This is the rear shell of a curtain remote that runs on a coin cell. Children must not reach the cell: the shell may open only with a tool, and its screws must stay in it. In mm: x from the middle, y back from the joint, z up from the lower end.

- Front shell: same outline, 22 × 68 with half-round ends, inside width 19.2. Screw bosses at z 20.5 and 63.6, faces at y −0.8.
- Screws: 1.7 × 8, head 3.2 across, with the last 3.6 threaded and a 1.15 waist above. The heads seat at y 3.6.
- Circuit board: rear face at y 0, 17.4 wide; key presses push it backward.
- Cell: 16 across, centre z 35.6, in a clip that stands to y 4 and is open at the side.
- Nail hole: 2.4 at z 11, right through.
- Total depth behind the joint at most 7.
- Needed: 50,000 a year.

Safety shapes the screw wells. Each has a 1 mm lip with a 1.35 mm hole under the screw's head. The 1.7 mm thread is driven through it once; after that the waist turns freely and the thread cannot fall back out. Below the lip the hole is 2 mm wide, so the thread can retract.

The shell is ABS, 6 mm deep with a 1.4 mm wall, which leaves 0.6 mm behind the cell clip.

The cell could slide out of its clip sideways, but the shell's side walls stop it after about 1.5 mm. Four ribs at z 28.6 and 42.6 end 0.1 mm behind the board and back it when a key is pressed.

Two tabs near the lower end reach 1.5 mm into the front shell, with 0.1 mm of play, and line up the halves. A rib ties the upper screw tube to the end wall.

The part in CadQuery (millimetres):

```python
"""Remote back."""

import math

import cadquery as cq

FRONT, REAR = -1, 1
SIDES = (1, -1)
SMALL_PILOT_D = 1.35
SMALL_CLEAR_D = 1.9
SMALL_WELL_D = 3.5
REMOTE_W, REMOTE_H = 22, 68
REMOTE_T, REMOTE_WALL = 12, 1.4
DISH_Z = REMOTE_W / 2
EYE_D = 2.4
REMOTE_SCREWS = [(0, 20.5), (0, 63.6)]
REMOTE_FLOOR = 3.6
CAPTIVE_LIP = 1
COIN_D = 16
COIN_Z = 35.6


def across(y, way):
    """The plane at y that faces the front or the rear, with z up; its x is the remote's when it faces the front."""
    return cq.Workplane(cq.Plane(origin=(0, y, 0), xDir=(-way, 0, 0), normal=(0, way, 0)))


def rounds(plane, places, d, length, taper=0):
    """Bosses, pegs or holes that start on the plane; they narrow by taper."""
    return plane.pushPoints(places).circle(d / 2).extrude(length, taper=taper)


def ribs(y, way, limits, length, taper):
    """Ribs or pockets (u0, u1, v0, v1) that start on the plane at y; they narrow by taper."""
    grow = -2 * length * math.tan(math.radians(taper))
    solids = cq.Workplane()
    for u0, u1, v0, v1 in limits:
        w, h = abs(u1 - u0), abs(v1 - v0)
        rib = (
            across(y, way)
            .center((u0 + u1) / 2, (v0 + v1) / 2)
            .rect(w, h)
            .workplane(offset=length)
            .rect(w + grow, h + grow)
            .loft(ruled=True)
        )
        solids = solids.add(rib)
    return solids


def remote_half(way, inset=0):
    """One half of the remote as a solid."""
    return (
        across(0, way)
        .center(0, REMOTE_H / 2)
        .slot2D(REMOTE_H - 2 * inset, REMOTE_W - 2 * inset, 90)
        .extrude(REMOTE_T / 2 - inset, taper=1)
        .faces(">Y" if way == REAR else "<Y")
        .edges()
        .fillet(2 - inset)
    )


# The remote's back, with its locating tabs and screw wells
depth, tab = REMOTE_T / 2 - REMOTE_WALL + 0.5, REMOTE_W / 2 - REMOTE_WALL - 0.1
shell = (
    remote_half(REAR)
    .cut(remote_half(REAR, REMOTE_WALL))
    .union(rounds(across(0, REAR), REMOTE_SCREWS, SMALL_WELL_D + 2.2, depth, -1))
    .union(rounds(across(0, REAR), [(0, DISH_Z)], EYE_D + 2.6, depth, -1))
)

rib_sets = [
    ribs(0.5, REAR, [(-0.9, 0.9, REMOTE_SCREWS[1][1], REMOTE_H - 1)], depth - 1, -1),
    ribs(0, REAR, [(s * (tab - 1.2), s * (tab + 0.4), DISH_Z + 0.5, DISH_Z + 5) for s in SIDES], depth - 0.5, -1),
    ribs(0, FRONT, [(s * (tab - 1.2), s * tab, DISH_Z + 0.5, DISH_Z + 5) for s in SIDES], 1.5, 2),
    ribs(0.1, REAR, [(s * (COIN_D / 2 - 0.6), s * (tab + 0.4), z - 0.5, z + 0.5) for s in SIDES for z in (COIN_Z - 7, COIN_Z + 7)], depth - 0.4, -1),  # back the board
]
for rib_set in rib_sets:
    for rib in rib_set.vals():
        shell = shell.union(cq.Workplane(obj=rib))

shell = (
    shell
    .cut(rounds(across(REMOTE_FLOOR, REAR), REMOTE_SCREWS, SMALL_WELL_D, REMOTE_T / 2, -1))
    .cut(rounds(across(0, REAR), REMOTE_SCREWS, SMALL_CLEAR_D + 0.1, REMOTE_FLOOR - CAPTIVE_LIP, 1))
    .cut(rounds(across(0, REAR), REMOTE_SCREWS, SMALL_PILOT_D, REMOTE_FLOOR))  # the screw's thread doesn't fall back through this lip
    .cut(rounds(across(0, REAR), [(0, DISH_Z)], EYE_D, REMOTE_T, -1))
)

result = shell
```
